- This part hangs from four rubber balls under a drone and carries a camera on a one-sided arm, plus the camera mount's controller.
- Datum: the vertical pan axis; x runs towards the arm.
- Balls: M3 threads at x = ±58, y = ±21 mm, above the part.
- Arm: its top end covers x = 57 to 66 mm and is 24 mm wide, with M3 threads at x = 61.5, y = ±8.75. Wires rise between these threads.
- Controller: 44 x 26 mm, on top, centred at x = -38, with M2.5 threads 17 mm to each side along x. Its wires need a tie point near x = 42.
- Skirts hang at y = ±31 mm, and the part needs 3 mm to swing. Their hooks reach in to y = ±23 below it and must catch it if a ball tears.
- Load: 0.2 kg of camera, 75 mm from the arm, at up to 10 g in a hard landing.
- It counts towards a tight payload limit. Rain reaches it. 100 a year.

Everything bolts on from above or below, so a flat plate will do, cut by laser from 5052 and anodised against rain. It is 134 x 56 mm: the width leaves 3 mm to each skirt and overlaps the hooks by 5 mm.

The camera hangs to one side, so the arm twists its end of the plate. A 10 g landing gives 0.2 x 98 x 75 = 1,470 N mm. At the larger opening 36 mm of width remains, and at 2 mm thickness that means 1,470 / 24 = 61 MPa, about a third of the sheet's yield.

Two openings, 44 x 20 and 22 x 36 mm, take out about 9 g. A 9 x 10 mm window between the arm's screws lets the wires through. Two holes at x = 42 take a cable tie, so a pull on the wires stops there and not at the controller's plugs.

The model, in build123d:

```python
"""Lower damper plate."""

from build123d import *

CLEAR = {2: 2.4, 2.2: 2.5, 2.5: 2.9, 3: 3.4}
DAMPER_T = 2
DAMPER_PLATE = (134, 56)
DAMPERS = [(x, y) for x in (58, -58) for y in (21, -21)]
PLATE_TIE_X = 42
CONTROL_X = -38
CONTROL_HOLES = ((-17, 0), (17, 0))
YOKE_X = 57
YOKE_T = 9
YOKE_W = 24
YOKE_CHANNEL = 11
YOKE_RIB = (YOKE_W + YOKE_CHANNEL) / 4
YOKE_SCREWS = [(YOKE_X + YOKE_T / 2, y) for y in (YOKE_RIB, -YOKE_RIB)]
CUT = Mode.SUBTRACT
MIDDLE = ((0, 0),)


def shifted(points, by):
    return [(x + by[0], y + by[1]) for x, y in points]


def rod(d, start, end, at=MIDDLE, plane=Plane.XY, mode=Mode.ADD):
    """Round bosses or holes along a plane's normal."""
    with BuildSketch(plane.offset(start)) as sketch, Locations(*at):
        Circle(d / 2)
    extrude(sketch.sketch, end - start, mode=mode)


def oblong(w, h, r=0, plane=Plane.XY, at=MIDDLE):
    with BuildSketch(plane) as sketch, Locations(*at):
        RectangleRounded(w, h, r) if r else Rectangle(w, h)
    return sketch.sketch


def pad(w, h, start, end, r=0, at=MIDDLE, plane=Plane.XY, mode=Mode.ADD):
    """Rectangular pads or pockets along a plane's normal."""
    extrude(oblong(w, h, r, plane.offset(start), at), end - start, mode=mode)


with BuildPart() as plate:
    pad(*DAMPER_PLATE, 0, DAMPER_T, 7)
    pad(44, 20, 0, DAMPER_T, 5, [(12, 0)], mode=CUT)
    pad(22, 36, 0, DAMPER_T, 5, [(CONTROL_X, 0)], mode=CUT)
    rod(CLEAR[3], 0, DAMPER_T, DAMPERS + YOKE_SCREWS + [(PLATE_TIE_X, 4), (PLATE_TIE_X, -4)], mode=CUT)
    rod(CLEAR[2.5], 0, DAMPER_T, shifted(CONTROL_HOLES, (CONTROL_X, 0)), mode=CUT)
    pad(9, 10, 0, DAMPER_T, 3, [(YOKE_X + 3.5, 0)], mode=CUT)

result = plate.part
```
